Each porcelain bushing of an outdoor switch is held to the tank by a plate on four M10 studs. Rubber cushions lie between plate and porcelain. This part carries one stud and stops the plate at the right height.

- Datum: the seat of the porcelain's collar. The tank's outer face, 3 mm stainless sheet, lies 4 mm outside it and must not be pierced.
- The collar is 21 mm thick and the cushions 4 mm. They must end up squeezed by 0.9 mm, however hard the nut is tightened.
- That height must hold within 0.05 mm, although the tank distorts in welding.
- The stud's lower end is 10 mm long, and the plate has 11 mm holes.
- Neighbours leave a circle of 28 mm free round the stud.
- The cushions push the plate outward with an estimated 13 kN, about 3.3 kN a stud.
- Rain and heavy pollution, for the life of the switch.
- 12,000 a year.

Rubber squeezed by feel would load the porcelain differently at every stud. Here the nut pulls the plate down onto solid metal, and the spacer's height, not the nut's torque, sets the squeeze. Any error in the thickness of collar or cushions still enters the squeeze in full. The height follows from the stack: 21 + 4 - 0.9 = 24.1 mm above the collar's seat, less 4 mm to the tank's face, makes 20.1 mm.

The spacer is welded to the tank, so its top keeps stock. It is faced in the set-up that bores the porcelain's seat, which takes out the welding distortion.

It is turned from 18 mm stainless bar, drilled, tapped and parted off, which suits 12,000 a year. The diameter leaves 4 mm of wall round the M10 thread and 5 mm to the nearest neighbour. The thread's hole is 13 mm deep, 3 more than the stud needs. Below it, 7 mm stays solid, which keeps the thread away from the weld and the tank's skin whole.

The model, in build123d:

```python
"""Stud spacer, as faced after welding; until then its top keeps some stock, here 0.
Its foot lies at z = 0 on the tank's outer face, 4 mm outside the collar's seat, and z points outward."""

from build123d import *

TANK_W = 390
SEAT_X = 191
COLLAR_T = 21
CUSHION_T = 4
CUSHION_SQUEEZE = 0.9
SPLIT_Z = COLLAR_T + CUSHION_T - CUSHION_SQUEEZE
WALL_Z = TANK_W / 2 - SEAT_X
STUD_SPACER_D = 18
STUD_THREAD = 13
UP = (Align.CENTER, Align.CENTER, Align.MIN)
stock = 0

length = SPLIT_Z - WALL_Z + stock
with BuildPart() as p:
    Cylinder(STUD_SPACER_D / 2, length, align=UP)
    with Locations((0, 0, length)):
        Hole(5, STUD_THREAD + stock)  # M10, blind

result = p.part
```
